- Cross wall between a tape robot's aisle and the drives behind it. Datum: middle plane (x), machine base (z), the wall's front face.
- Case: sides at x = ±219.5, floor at z = 3, lid at 353.
- Four drives behind, pitch 85. The lowest tape mouth spans x = ±54, z = 50 to 73; cooling air must reach the drives too.
- At each of eight magazines (x = ±, shelf top z = 9 + 85k): a spring pushing rearward with 18 N at x = 208, 8.5 above the shelf; a snap-in switch, 8 x 12, at 139.5, 12 above; a shelf end, 20 x 1, at 130; a 3 mm release rod at 113.2, 4.5 above.
- Two vertical toothed racks, M3 screws at x = ±84, together loaded with up to 48 N downward.
- A circuit board stands 20 mm behind on nine posts.
- Also behind: two power supplies and a controller at x = 179 to 219, from about z = 22, 127 and 232, some 75 high, which draw cooling air through the wall; two upright partitions, 1 thick, with their faces toward the drives at x = -80.5 and 100.5, each held by tongues 8 high at z = 13 and 343.
- Cables pass at x = 160, z = 341, in a grommet for a 10 mm hole.
- 2,000 a year, indoors.

This wall is full of openings, so I make it a 1 mm galvanised sheet, punched in one setting so that all the positions agree, and get its stiffness from flanges. Those at the sides and foot turn rearward 17 mm and are riveted to the case.

The springs add up to 8 x 18 = 144 N. Each stands only 9.5 mm from the side bend, and its push spreads to about 9.5 mm on either side by the time it gets there. Over these 19 mm the sheet sees 18 x 9.5 / (19 x 1² / 6) = 54 MPa, well below the 200 MPa or so at which mild steel sheet yields.

The drive openings are 130 x 64, much larger than a tape mouth, so that air passes round it; bars of 21 mm remain between them. Switches snap into holes of 8.2 x 12.2. Shelf ends enter slots 21 x 1.3, which locate them without a screw. The racks' threads are collars drawn rearward from the sheet, since 1 mm alone holds only two turns of M3. The board's posts and the spring pegs are clinched into round holes.

The model, in FreeCAD:

```python
"""Bulkhead. Its front face lies on y = 0."""

import math

import FreeCAD as App
import Part
from FreeCAD import Vector

T = 1
RIVET_HOLE = 3.3
CLINCH_HOLE = 4.2
COLLAR = {3: 1.1, 4: 1.2}  # height of a tapped collar, by thread
SIDE, FLOOR, TOP = 220.5, 3, 353  # outside of the walls, top of the floor, underside of the lid
INSIDE, MID_Z = SIDE - T, (FLOOR + TOP) / 2
BULKHEAD_Y = 555
BULKHEAD_RIVETS, FLOOR_RIVETS = [(BULKHEAD_Y + 10, z) for z in (40, MID_Z, 316)], [(x, BULKHEAD_Y + 10) for x in (-150, 150)]
GROMMET_D = 10
REAR_GROMMET = (160, 341)
TIER, TIERS = 85, range(4)
PLATE = 2
SHELF_Z = 9
BASE_H = 9.5
LATCH_X = 113.5
EJECTOR_X, EJECTOR_Z = 208, BASE_H - PLATE / 2  # beside the bulkhead's riveted flange, and in line with the plate of the magazine's base
EJECTOR_PEG = 7.1
INTERLOCK_X = 139.5
INTERLOCK_Z = 12
INTERLOCK = (8, 12)
BAYS = [(s, SHELF_Z + TIER * k) for s in (1, -1) for k in TIERS]
ROD_HOLES = [(s * (LATCH_X - 0.3), z + 4.5) for s, z in BAYS]  # a rod of 3 from the rear frees a magazine without power
SHELF_TONGUE = (120, 140)
SLED_Z = 6
BAY_X = (-80.5, 100.5)
PARTITION_TONGUES = (13, 2 * MID_Z - 13)
MODULE_H = 73.5
MODULE_Z = (22, 127, 232)
BACKPLANE_POSTS = [(x, z) for x in (112, 205) for z in (112, 217, 322)] + [(112, 32), (205, 59), (205, 164)]
M = 0.8
CIRCULAR = math.pi * M
RACK_L = 338
RACK_SCREW_X = 84
RACK_SCREWS = (-150, 0, 150)
RACK_Z = {side: FLOOR + 2 + RACK_L / 2 - side * CIRCULAR / 4 for side in (1, -1)}  # the left racks stand half a tooth higher


def block(xs, ys, zs):
    size = (xs[1] - xs[0], ys[1] - ys[0], zs[1] - zs[0])
    return Part.makeBox(*size, Vector(xs[0], ys[0], zs[0]))


def fillet_at(solid, radius, midpoints):
    """Fillet the edges that have their middle at the given points."""
    edges = [e for e in solid.Edges if any(e.CenterOfMass.distanceToPoint(p) < 1e-4 for p in midpoints)]
    return solid.makeFillet(radius, edges)


def windows(points, width, height):
    """Rectangular cutters through the front sheet, centred at (x, z)."""
    return [Part.makeBox(width, T, height, Vector(x - width / 2, 0, z - height / 2)) for x, z in points]


def holes(points, d, depth=T):
    """Round cutters from the front face, at (x, z)."""
    return [Part.makeCylinder(d / 2, depth, Vector(x, 0, z), Vector(0, 1, 0)) for x, z in points]


def rack_screws():
    return [(s * RACK_SCREW_X, RACK_Z[s] + z) for s in (1, -1) for z in RACK_SCREWS]


# front sheet with its floor flange
xs = (2 * T - INSIDE, INSIDE - 2 * T)
outer = fillet_at(block(xs, (0, 17), (FLOOR, TOP)), 2 * T, [Vector(0, 0, FLOOR)])
inner = fillet_at(block(xs, (T, 17), (FLOOR + T, TOP)), T, [Vector(0, T, FLOOR + T)])
floor_fold = outer.cut(inner)

# front sheet with its side flanges
zs = (FLOOR + 4, TOP - 2)
mid = sum(zs) / 2
outer = fillet_at(
    block((-INSIDE, INSIDE), (0, 17), zs), 2 * T, [Vector(s * INSIDE, 0, mid) for s in (1, -1)]
)
inner = fillet_at(
    block((T - INSIDE, INSIDE - T), (T, 17), zs), T, [Vector(s * (INSIDE - T), T, mid) for s in (1, -1)]
)
side_fold = outer.cut(inner)

wall = floor_fold.fuse(side_fold).removeSplitter()
wall = wall.cut(
    windows([(0, SLED_Z + TIER * k + 42) for k in TIERS], 130, 64)
    + windows([(s * sum(SHELF_TONGUE) / 2, z - T / 2) for s, z in BAYS], 21, T + 0.3)
    + windows([(s * INTERLOCK_X, z + INTERLOCK_Z) for s, z in BAYS], INTERLOCK[0] + 0.2, INTERLOCK[1] + 0.2)
    + holes([(s * EJECTOR_X, z + EJECTOR_Z) for s, z in BAYS], EJECTOR_PEG)
    + windows([((148 + 195) / 2, z + MODULE_H / 2) for z in MODULE_Z], 195 - 148, MODULE_H - 16)
    + windows([(x + s * T / 2, z) for x, s in zip(BAY_X, (-1, 1)) for z in PARTITION_TONGUES], T + 0.3, 8.4)
)

# rivet holes in the flanges
side_rivets = [
    Part.makeCylinder(RIVET_HOLE / 2, 2 * SIDE, Vector(-SIDE, y - BULKHEAD_Y, z), Vector(1, 0, 0))
    for y, z in BULKHEAD_RIVETS
]
floor_rivets = [
    Part.makeCylinder(RIVET_HOLE / 2, T, Vector(x, y - BULKHEAD_Y, FLOOR))
    for x, y in FLOOR_RIVETS
]
wall = wall.cut(
    side_rivets
    + floor_rivets
    + holes(BACKPLANE_POSTS, CLINCH_HOLE)
    + holes(ROD_HOLES, RIVET_HOLE)
    + holes([REAR_GROMMET], GROMMET_D)
)

# tapped collars, drawn through the sheet and out of its rear face
collars = [
    Part.makeCylinder((3 + T) / 2, COLLAR[3], Vector(x, T, z), Vector(0, 1, 0))
    for x, z in rack_screws()
]
wall = wall.multiFuse(collars).cut(holes(rack_screws(), 3, T + COLLAR[3]))

result = wall.removeSplitter()
Part.show(result)
```
